This is the front half of a toy robot's body. It closes on a rear half at y = 0 and holds drive, head and shoulders. Front is -y; z is height over the floor; 100,000 a year.

- Rear half: four 2.3 mm tapping screws from behind, at x ±26.9, z 126.5 and x ±26.4, z 98, with locating sockets 1.2 deep.
- Gearbox: front face at y -11.1; round hubs of 15.6 at z 77, ending at x ±14.15.
- Leg plates: outer faces at x ±18.4, passing z 91 to 95; they mustn't tip outward.
- Shoulders: 10 mm journals at z 114, flanges ending at x ±29.9, journals at ±35.2.
- Neck: 16 across with keys 4 wide reaching 10.2 from its axis; flange 21 across, top at z 131.1.
- Chest window: 43 wide, z 96 to 124.
- Pulls of 70 N for ten seconds: head upward, arm outward.
- White, for children's hands.

Every bearing here is shared with the rear half, so I split them all at y = 0. The part then leaves a two-part mould straight along y, without slides. It's ABS, 1.5 thick, for a tough white surface.

The side wall alone would be a short bearing for the shoulder. A collar extends it to about x = 35, roughly 5 long, with a bore of 10.2. The 15 mm flange behind it can't follow a pull on the arm. The neck hole is 16.2, which leaves 2.4 of flange under the roof except at the two keyways, and ribs stiffen the roof beside it.

Rails at x ±18.6 stand 0.2 outside the leg plates at the seam. Ramps at the seam guide the plates in when the halves close. Two ribs end at y -11.1 and hold the gearbox back against the rear half. The four screw bosses are 4.6 across, twice the screw, and stand 1.2 past the seam to enter the sockets.

CAD program (CadQuery, mm):

```python
"""Torso front."""

import math
import cadquery as cq

SIDE = "YZ"  # sketches in y and z, heights along x
FRONT = "XZ"  # sketches in x and z, heights toward the front
SIDES = (1, -1)
WALL = 1.5
SHELL_DRAFT = 1
PIN_DRAFT = 0.6
RUN = 0.2
PILOT = 1.8
BOSS = 4.6
SPIGOT = 1.2
HIP_Z = 77
SHOULDER_Z = 114
CASE_WALL = 1.2
CASE_ROOM = [(-9.9, 67.1, 9.8), (9.9, 67.1, 9.8), (9.9, 84.2), (19.6, 84.6, 9.4), (21, 122, 3), (4.5, 127.3, 3), (0, 123.5, 3), (-9.9, 104.5, 9)]
BUSH = 15.6
ROCKER_JOURNAL = (10, 35.2)
GROOVE = 0.35  # depth of panel lines
CHEST_SIDE, CHEST_SWING = [(6, 88), (6, 133), (-21.6, 132.5, 12), (-24.2, 112, 70), (-21.6, 88)], 62
CHEST_FRONT = [(0, 93.2, 70), (31.6, 101.3), (31.6, 140)]
BELT_SIDE, BELT_FRONT = [(6, 82), (6, 108), (-23.4, 108), (-19.3, 82)], [(0, 85.3, 70), (30.6, 92.6), (31.1, 107)]
WAIST_SIDE, WAIST_FRONT = [(6, 82), (6, 98), (-20, 98), (-18.2, 82)], [(26.3, 85.7), (27, 96)]
WAIST_SWING = 44
PELVIS_SIDE, PELVIS_SWING = [(4, 58.8), (4, 94), (-21, 94), (-17.9, 75, 80), (-14.2, 59.3, 7)], 14
PELVIS_FRONT = [(13.9, 60.1, 5), (13.9, 84.2), (11, 87.8), (11, 92)]
TRUNK = (13.8, 13.4, 80, 93)  # round the gearbox, between the hips: half width, depth, from, to
PELVIS_LINES, LINE = (65.3, 73.4, 80.6), 0.6
BUCKLE_SIDE, BUCKLE_FRONT = [(0, 80), (0, 100), (-23.9, 100), (-19.9, 80)], [(9.4, 88.1), (9, 95.4), (7, 97.2)]
STRAP, STRAP_X, CHEST_EDGE = 0.45, 22.4, 1.2
STRAP_PANELS = [(24, 29, 121.8, 126.2), (24, 29, 127.2, 130.6), (24.8, 33, 103.3, 107.6)]
HIP_ARCH = (18.6, 73.1, 14.3)  # radius, height of its centre, inner end
CHEST_TOP = 133.35
TORSO_SCREWS = [(26.9, 126.5), (26.4, 98)]
GUIDE_RIB, GUIDE_SHELF = (18.6, 20.2, 91.3, 94.5), (19.5, 32, 92, 93.1)  # the rail outside a leg carrier, and its tie to the side wall
RAIL_LEAD_IN = (0.7, 1.5)  # across, along
CASE_RIB, NECK_RIB = (7.4, 8.6, 92.5, 97), (11, 12, 129.2, 133)  # the second stiffens the roof beside the neck's flange
SHOULDER_COLLAR = [(0, 30.8), (11.5, 30.8), (11.5, 31.3), (6.9, 32.8), (6.9, 34.8), (0, 35)]  # the rocker's bearing, under the shoulder cap
WINDOW_FRONT = [(0, 96.3, 60), (20.7, 99.5, 6), (21.5, 123.4, 5.5), (0, 124.3, 200)]
NECK = 8
NECK_KEY = (4, 10.2)


def lean(depth, draft):
    return depth * math.tan(math.radians(draft))


def both(half):
    """A counter-clockwise outline from its +x half, which is given from the bottom up."""
    return half + [(-row[0], *row[1:]) for row in half[::-1] if row[0]]


def frame(u0, u1, v0, v1, radius=0):
    (u0, u1), (v0, v1) = sorted((u0, u1)), sorted((v0, v1))
    return [(u0, v0, radius), (u1, v0, radius), (u1, v1, radius), (u0, v1, radius)]


def drawn_in(corners, wall):
    """The corners of a counter-clockwise polygon whose sides have all moved in by wall."""
    ways = [(b - a).normalized() for a, b in zip(corners, corners[1:] + corners[:1])]
    return [corner + (ways[k] - ways[k - 1]) * (wall / ways[k - 1].cross(ways[k]).z) for k, corner in enumerate(corners)]


def outline(rows, at="XY", height=0.0, wall=0.0):
    """A closed wire through rows (u, v) or (u, v, corner radius), counter-clockwise, drawn in by wall."""
    corners = [cq.Vector(row[0], row[1]) for row in rows]
    corners = drawn_in(corners, wall) if wall else corners
    sketch = cq.Workplane(at).workplane(offset=height)
    for k, (row, p) in enumerate(zip(rows, corners)):
        radius = row[2] if len(row) > 2 else 0
        start = end = p
        if radius:
            a, b = (corners[k - 1] - p).normalized(), (corners[(k + 1) % len(rows)] - p).normalized()
            radius, half = max(radius - math.copysign(1, b.cross(a).z) * wall, 0.3), a.getAngle(b) / 2
            start, end = p + a * (radius / math.tan(half)), p + b * (radius / math.tan(half))
            middle = p + (a + b).normalized() * (radius * (1 / math.sin(half) - 1))
        sketch = sketch.lineTo(start.x, start.y) if k else sketch.moveTo(start.x, start.y)
        if radius:
            sketch = sketch.threePointArc((middle.x, middle.y), (end.x, end.y))
    return sketch.close()


def prism(rows, foot, top, at="XY", draft=0.0, wall=0.0):
    """The outline from height foot to top over a plane. It narrows toward top by draft; a negative draft widens it."""
    low = outline(rows, at, foot, wall)
    if not draft:
        return low.extrude(top - foot)
    high = outline(rows, at, top, wall + lean(abs(top - foot), draft))
    return cq.Workplane(obj=cq.Solid.makeLoft([low.val(), high.val()], True))


def turned(rows, at="XY", u=0, v=0):
    """Rows (radius, height) revolved about the normal of a plane, through its point u, v."""
    base = cq.Plane.named(at)
    section = cq.Plane(base.toWorldCoords((u, v, 0)), base.xDir, base.yDir * -1)
    return cq.Workplane(section).polyline(rows).close().revolve(360, (0, 0), (0, 1))


def post(u, v, d, tip, root, at="XY", draft=PIN_DRAFT):
    """A boss, or the core pin of a hole: d across at height tip, thicker toward root."""
    return turned([(0, tip), (d / 2, tip), (d / 2 + lean(abs(root - tip), draft), root), (0, root)], at, u, v)


def pilot(u, v, mouth, bottom, at="XY", d=PILOT):
    """The core pin of a tapping screw's hole; it has the pilot size at its mouth."""
    way = math.copysign(1, bottom - mouth)
    return post(u, v, d + 0.04 - 2 * lean(abs(bottom - mouth), PIN_DRAFT), bottom, mouth - way, at)


def bulge(rows, swing, wall=0.0):
    """A side view (y, z, corner radius) swung about the upright axis at y = swing."""
    return outline(rows, SIDE, 0, wall).revolve(150, (swing, 0), (swing, 1)).rotate((0, swing, 0), (0, swing, 1), -75)


def together(parts):
    """One workplane that holds all the parts."""
    return cq.Workplane().newObject([part.val() for part in parts])


def front_forms(wall=0.0):
    """Chest, belt, waist, pelvis and trunk of the front shell. The chest stands at the height of its straps."""
    forms = ((CHEST_SIDE, CHEST_SWING, CHEST_FRONT, wall or -STRAP), (BELT_SIDE, WAIST_SWING, BELT_FRONT, wall),
             (WAIST_SIDE, WAIST_SWING, WAIST_FRONT, wall), (PELVIS_SIDE, PELVIS_SWING, PELVIS_FRONT, wall))
    foot = -0.5 if wall else 0
    trunk = prism(frame(-TRUNK[0], TRUNK[0], *TRUNK[2:]), foot, TRUNK[1] - wall, FRONT, SHELL_DRAFT, wall)
    return [*(bulge(side, swing, depth).intersect(prism(both(front), foot, 30, FRONT, SHELL_DRAFT, wall)) for side, swing, front, depth in forms), trunk]


def torso_notches():
    """Half in each shell: the neck with its keyways, shoulders, the gearbox's hip bushes, and the arches over the hips."""
    radius, height, inner = HIP_ARCH
    key, reach = NECK_KEY[0] / 2 + 0.1, NECK_KEY[1] + RUN
    neck = post(0, 0, 2 * (NECK + 0.1), CHEST_TOP - 4, CHEST_TOP + 2, draft=0)
    notches = [neck.union(prism(frame(-key, key, -reach, reach), CHEST_TOP - 4, CHEST_TOP + 2))]
    for side in SIDES:
        notches += [post(0, SHOULDER_Z, ROCKER_JOURNAL[0] + RUN, side * 28, side * (ROCKER_JOURNAL[1] + 1), SIDE, 0),
                    post(0, HIP_Z, BUSH + 0.1, side * 11, side * (inner + 1), SIDE, 0),
                    post(0, height, 2 * radius, side * inner, side * 34, SIDE, 0)]
    return notches


def window_opening():
    return prism(both(WINDOW_FRONT), 15, 30, FRONT, 2, -0.1)


def ribs(rows, tip, inside):
    """A left and a right rib that rise from the shell's floor to the height tip."""
    x0, x1, z0, z1 = rows
    return [prism(frame(side * x0, side * x1, z0, z1), tip, 30, FRONT, -PIN_DRAFT).intersect(inside) for side in SIDES]


def guide_rails(inside):
    """The shell's halves of the rails outside the leg carriers, with a lead-in at the seam."""
    (near, _, low, high), (across, along) = GUIDE_RIB, RAIL_LEAD_IN
    ramp = prism([(near - across, along), (near - across, -2 * along), (near + 2 * across, along)], low - 1, high + 1)
    return [rail.cut(ramp).cut(ramp.mirror(SIDE)) for rail in ribs(GUIDE_RIB, 0, inside)]


def shoulder_collars():
    """The shell's halves of the two shoulder bearings."""
    half = turned(SHOULDER_COLLAR, SIDE, 0, SHOULDER_Z).intersect(prism(frame(-40, 40, 90, 140), 0, 20, FRONT))
    return [half, half.mirror(SIDE)]


def is_outer_edge(edge):
    box = edge.BoundingBox()
    return abs(edge.positionAt(0.5).x) > 30.5 and box.ymin < -9 and box.zlen > 1


chest, belt, waist, pelvis, trunk = front_forms()
half_wall = front_forms(WALL / 2)
inside = half_wall[0].union(together(half_wall[1:]))

# the field between the straps, and the small panels on them
panels = (
    prism(frame(-STRAP_X, STRAP_X, 88, 140), -1, 30, FRONT, -SHELL_DRAFT)
    .union(together([prism(frame(side * x0, side * x1, z0, z1), 8, 30, FRONT, -SHELL_DRAFT) for side in SIDES for x0, x1, z0, z1 in STRAP_PANELS]))
    .cut(bulge(CHEST_SIDE, CHEST_SWING))
)

# on the pelvis
lines = (
    prism(frame(-LINE / 2, LINE / 2, 61.5, 88), 9, 30, FRONT)
    .union(together([prism(frame(-15, 15, z - LINE / 2, z + LINE / 2), 12, 30, FRONT) for z in PELVIS_LINES]))
    .cut(bulge(PELVIS_SIDE, PELVIS_SWING, GROOVE))
)

buckle = bulge(BUCKLE_SIDE, WAIST_SWING).intersect(prism(both(BUCKLE_FRONT), 16, 30, FRONT, SHELL_DRAFT))
torso = (
    chest.edges().filter(is_outer_edge).fillet(CHEST_EDGE)
    .cut(panels)
    .union(together([belt, waist, pelvis.cut(lines), trunk]))
    .union(buckle)
    .cut(together(front_forms(WALL)))
    .union(together(shoulder_collars()))
    .cut(together([*torso_notches(), window_opening()]))
)

# bosses for the rear shell; guides for the leg carriers; ribs that hold the gearbox
bosses = [post(side * x, z, BOSS, -SPIGOT, 0.5, FRONT) for side in SIDES for x, z in TORSO_SCREWS]
boss_webs = [
    prism(frame(side * (x - BOSS / 2 - 0.05), side * (x + 9), z - BOSS / 2 - 0.05, z + BOSS / 2 + 0.05, BOSS / 2), 0, 30, FRONT, -PIN_DRAFT).intersect(inside)
    for side in SIDES for x, z in TORSO_SCREWS
]
result = (
    torso.union(together(bosses))
    .union(together(boss_webs))
    .union(together(guide_rails(inside) + ribs(CASE_RIB, CASE_WALL - CASE_ROOM[0][0], inside)))
    .union(together(ribs(GUIDE_SHELF, 0, inside) + ribs(NECK_RIB, 0, inside)))
    .cut(together([pilot(side * x, z, -SPIGOT, 12, FRONT) for side in SIDES for x, z in TORSO_SCREWS]))
)
```
